Please design the piece that keeps 20 microscope slides apart in a flat, throwaway mailer. The slides lie face up in two columns of ten and are 76 x 26, 75 x 25 or 76.2 x 25.4 mm, 1.0 to 1.2 mm thick, plus 0.2 mm of cover glass. A gloved fingertip has to reach both ends of each.

It's glued to a backing of 202 x 338 mm, edges flush, including a thumb notch at the middle of one short edge (radius 11.5 mm, 8.5 mm deep). Measured from the centre line, the backing offers two raised lands, 17.5 to 77.5 mm out, and flat borders from 92.5 mm to the edge. Hinge tape covers the top from 93 mm outward. Two cover flaps shut onto your piece, and their free edges come down 1 mm either side of the centre line. It's used dry, and we'll make 50,000 a year.

The thickest slide and its cover glass make 1.4 mm, so 1.5 mm white-lined greyboard keeps them below the flaps. The outline and twenty windows are cut in one stroke of a steel-rule die.

Each window is 78 x 27 mm, which gives the largest slides 1.8 mm of play along and 1 mm across. The columns are centred over the lands, 95 mm apart. A row pitch of 32 mm leaves 5 mm ribs, glued down where they cross the lands.

Finger notches of 10 mm radius reach 4.5 mm past both ends of every window. The outer ones stop 2 mm short of the hinge tape. The inner ones leave 8 mm of centre strip, so each flap edge still has 3 mm to rest on. The border is 13 mm at the thumb notch's end and 10 mm at the other, to leave more board between the notch and the nearest wells.

CAD program (build123d, mm):

```python
"""Well frame."""

from build123d import *

FRAME = 1.5  # depth of the wells under a slide: glass of 1.2 and its cover glass
LENGTH = 338
TRAY_W = 202
THUMB_R, THUMB_DEPTH = 11.5, 8.5
WELL_L, WELL_W, WELL_R = 78, 27, 0.5
COLUMNS, ROWS = 2, 10
COLUMN_PITCH, ROW_PITCH = 95, 32
WELLS_Y = 1.5  # the near border is wider, for the thumb notch
FINGER_R, FINGER_DEPTH, FINGER_BLEND = 10, 4.5, 1.5
WELLS = [((column - (COLUMNS - 1) / 2) * COLUMN_PITCH, WELLS_Y + ((ROWS - 1) / 2 - row) * ROW_PITCH)
         for column in range(COLUMNS) for row in range(ROWS)]


def tray_outline(width=TRAY_W):
    with BuildSketch() as outline:
        Rectangle(width, LENGTH)
        with Locations((0, THUMB_DEPTH - THUMB_R - LENGTH / 2)):
            Circle(THUMB_R, mode=Mode.SUBTRACT)
    return outline.sketch


def well_outline():
    with BuildSketch() as outline:
        RectangleRounded(WELL_L, WELL_W, WELL_R)
        with GridLocations(WELL_L + 2 * (FINGER_DEPTH - FINGER_R), 0, 2, 1):
            Circle(FINGER_R)
        fillet(outline.vertices().filter_by(lambda v: 0 < round(abs(v.Y)) < FINGER_R), FINGER_BLEND)
    return outline.sketch


with BuildPart() as frame:
    with BuildSketch():
        add(tray_outline())
        with Locations(*WELLS):
            add(well_outline(), mode=Mode.SUBTRACT)
    extrude(amount=FRAME)

result = frame.part
```
